The wrist of a palletizing arm hangs on an axle through the forearm's tip. Positions count along the axle from the tip's middle.

- Tip: 72 mm wide, with a 20 mm bore. An M8 set screw reaches the axle from the side, in the middle.
- Wrist: two taper bearings, 15 mm bore, cones 11 wide, inner faces at −53 and +53 mm. Caps press them inward, and this must also locate the wrist sideways.
- On the + side a bought hardened ring, 20 × 25 × 17, fills 36 to 53 mm.
- A lip seal for a 25 mm shaft runs at each side, between 44 and 51 mm.
- The axle goes in from the − side, through a 35 mm bore.
- Worst bearing load 2.5 kN, on the − side; the wrist swings by about 95°.
- 300 a year.

From − to +, the axle steps from 15 to 25, then 20, then 15 mm. The 25 mm collar, from −53 to −36, does three jobs: it bears on the tip, it carries one seal and it backs one cone. The bought ring does the same on the other side, because a second collar couldn't pass the tip's bore.

The 20 mm part ends at 52.5, half a millimetre inside the ring. So the cone presses on the ring and not on the axle, and the caps clamp the whole stack.

With 2.5 kN at the cone's middle, 22.5 mm from the tip, the 20 mm section sees 56 N m and about 72 MPa. I turn it from heat-treated 42CrMo4 and grind the seats and the collar, since a seal lip needs a smooth track. The bearing seats are 15.01 mm, a light press. A flat 14 mm long meets the set screw and stops the axle from turning.

The part in build123d (millimetres):

```python
"""Wrist axle."""

import math
from typing import NamedTuple
from build123d import *

LEAD = 0.5
PLAY = 0.02
DRILL_POINT = 140
REAM_STOCK, REAM_ROOM = 0.25, 1  # the drill is so much smaller than the reamer, and goes so much deeper
PITCH = {3: 0.5, 4: 0.7, 5: 0.8, 6: 1, 8: 1.25, 10: 1.5, 12: 1.75, 14: 2, 16: 2}
GROOVE_DEPTH = 1.55
SEAL_LEAD = (1.15, 2)  # 30 degrees, wide and deep, wherever an O-ring enters a bore
TIP_WIDTH = 72
AXLE = 20
AXLE_COLLAR = 25
COLLAR_NOSE = (1.25, 2.5)
AXLE_SHOULDER = 53
AXLE_FLAT = (9, 14)


class Taper(NamedTuple):
    bore: float
    outside: float
    width: float
    cone: float
    cup: float
    rollers: int


WRIST_BEARING = Taper(15, 35, 11.75, 11, 10, 14)
WAYS = {"+X": (1, 0, 0), "-X": (-1, 0, 0), "+Y": (0, 1, 0), "-Y": (0, -1, 0), "+Z": (0, 0, 1), "-Z": (0, 0, -1)}


class Cut(NamedTuple):
    """A machined feature. It opens toward way; its mouth lies at level on that axis, at the points given on the other two."""

    kind: str  # face, pad, bore, seat, lead, seal_seat, honed_seat, seal_lead, groove, drill, counterbore, ream, tap, sink or tick
    name: str
    way: str
    level: float
    points: list
    size: object  # a diameter; a pad's width and height
    depth: float = 0
    over: float = 0  # metal that stands above the mouth
    cored: float = 0  # the opening that is there already
    through: bool = False
    pitch: float = 0
    turn: float = 0  # all this is turned about Y, from +x toward +z,
    about: tuple = (0, 0)  # and its origin then set at this x and z


LEADS = {"seat": (LEAD, LEAD), "lead": (LEAD, LEAD), "seal_seat": SEAL_LEAD, "honed_seat": SEAL_LEAD, "seal_lead": SEAL_LEAD}


def spot(way, level, point):
    a, b = point
    return {"X": (level, a, b), "Y": (a, level, b), "Z": (a, b, level)}[way[1]]


def places(way, level, points):
    """A location at each point, its z along way."""
    return [Location(Plane(spot(way, level, p), x_dir=(0, 1, 0) if way[1] == "X" else (1, 0, 0), z_dir=WAYS[way])) for p in points]


def mouths(cut):
    return [Pos(cut.about[0], 0, cut.about[1]) * Rot(0, -cut.turn, 0) * place for place in places(cut.way, cut.level, cut.points)]


def core_hole(cut):
    """A tapped hole's pitch, tap drill and drilled depth."""
    pitch = cut.pitch or PITCH[cut.size]
    return pitch, round((cut.size - pitch) * 10 + 0.01) / 10, cut.depth + (0 if cut.through else 3 * pitch)


def drill_point(d):
    return d / 2 / math.tan(math.radians(DRILL_POINT / 2))


def turned(*outline):
    """The solid that an outline of (radius, z) sweeps about Z."""
    with BuildPart(mode=Mode.PRIVATE) as solid:
        revolve(Plane.XZ * outline_of(*outline), Axis.Z)
    return solid.part


def cutter(cut):
    """What one such feature takes away, with its mouth on z = 0."""
    top = cut.over + 0.01
    if cut.kind == "pad":
        with BuildPart(mode=Mode.PRIVATE) as pad:
            with BuildSketch(Plane.XY.offset(-cut.depth)):
                RectangleRounded(*cut.size, 5)
            extrude(amount=cut.depth + top)
        return pad.part
    r, end = cut.size / 2, -cut.depth
    if cut.kind == "tick":  # a V along the piece's Z, as long as its size
        return Box(cut.depth * math.sqrt(2), cut.size, cut.depth * math.sqrt(2), rotation=(0, 45, 0), mode=Mode.PRIVATE)
    if cut.kind == "tap":
        _, drill, deep = core_hole(cut)
        below = [(0, end)] if cut.through else [(drill / 2, end), (drill / 2, -deep), (0, -deep - drill_point(drill))]
        return turned((0, top), (r, top), (r, end), *below)
    if cut.kind == "sink":
        return turned((0, top), (r, top), (r, 0), (0, -r))
    if cut.kind in LEADS:
        wide, deep = LEADS[cut.kind]
        return turned((0, top), (r + wide, top), (r + wide, 0), (r, -deep), (r, min(end, -deep - LEAD)), (0, min(end, -deep - LEAD)))
    if cut.kind == "ream" and not cut.through:
        drill = round(cut.size) - REAM_STOCK
        return turned((0, top), (r, top), (r, end), (drill / 2, end), (drill / 2, end - REAM_ROOM), (0, end - REAM_ROOM - drill_point(drill)))
    pointed = cut.kind == "drill" and not cut.through
    return turned((0, top), (r, top), (r, end), (0, end - pointed * drill_point(cut.size)))


def machine(cuts):
    """Cuts the features into the part that is being built."""
    for cut in cuts:
        tool = cutter(cut)
        with Locations(*mouths(cut)):
            add(tool, mode=Mode.SUBTRACT)


def outline_of(*points):
    """A polygon; a third number rounds that corner."""
    with BuildSketch(mode=Mode.PRIVATE) as sketch:
        Polygon(*[corner[:2] for corner in points], align=None)
        for *corner, radius in [corner for corner in points if len(corner) == 3]:
            fillet(sketch.vertices().sort_by_distance(tuple(corner))[0], radius)
    return sketch.sketch


class Round(NamedTuple):
    """A turned piece about Z: its steps outside and inside, each (diameter, where it ends), upward from start; grooves are (start, width, root diameter)."""

    start: float
    outside: list
    inside: list = []
    grooves: list = []
    noses: dict = {}  # the outside edges at these heights have a longer lead-in, (wide, long)


def contour(start, steps, way=1, noses={}):
    """(radius, z) upward along the steps, with a lead-in on every edge that stands out; way is -1 in a bore."""
    points, sizes = [], [None] + [d for d, _ in steps] + [None]
    for k, (d, end) in enumerate(steps):
        low, high = (d > 0 and (other is None or way * (d - other) >= 4 * LEAD) for other in (sizes[k], sizes[k + 2]))
        first, last = (noses.get(z, (LEAD, LEAD)) for z in (start, end))
        points += [(d / 2 - way * first[0], start), (d / 2, start + first[1])] if low else [(d / 2, start)]
        points += [(d / 2, end - last[1]), (d / 2 - way * last[0], end)] if high else [(d / 2, end)]
        start = end
    return points


def revolved(piece):
    inside = contour(piece.start, piece.inside or [(0, piece.outside[-1][1])], -1)
    with BuildPart(mode=Mode.PRIVATE) as solid:
        with BuildSketch(Plane.XZ):
            Polygon(*contour(piece.start, piece.outside, 1, piece.noses), *inside[::-1], align=None)
            for start, width, root in piece.grooves:
                with Locations((root / 2, start)):
                    Rectangle(GROOVE_DEPTH + 1, width, align=Align.MIN, mode=Mode.SUBTRACT)
        revolve(axis=Axis.Z)
    return solid.part


AXLE_END = AXLE_SHOULDER + WRIST_BEARING.cone
AXLE_SEAT = WRIST_BEARING.bore + PLAY / 2  # m5, for the cones
AXLE_PROFILE = Round(-AXLE_END, [(AXLE_SEAT, -AXLE_SHOULDER), (AXLE_COLLAR, -TIP_WIDTH / 2), (AXLE - PLAY, AXLE_SHOULDER - LEAD), (AXLE_SEAT, AXLE_END)],
                     noses={-AXLE_SHOULDER: COLLAR_NOSE})
AXLE_CUTS = [Cut("pad", "set screw flat", "+X", AXLE_FLAT[0], [(0, 0)], (2 * AXLE, AXLE_FLAT[1]), over=AXLE / 2 - AXLE_FLAT[0])]
profile = AXLE_PROFILE
cuts = AXLE_CUTS

with BuildPart() as piece:
    add(revolved(profile))
    machine(cuts)

result = piece.part
```
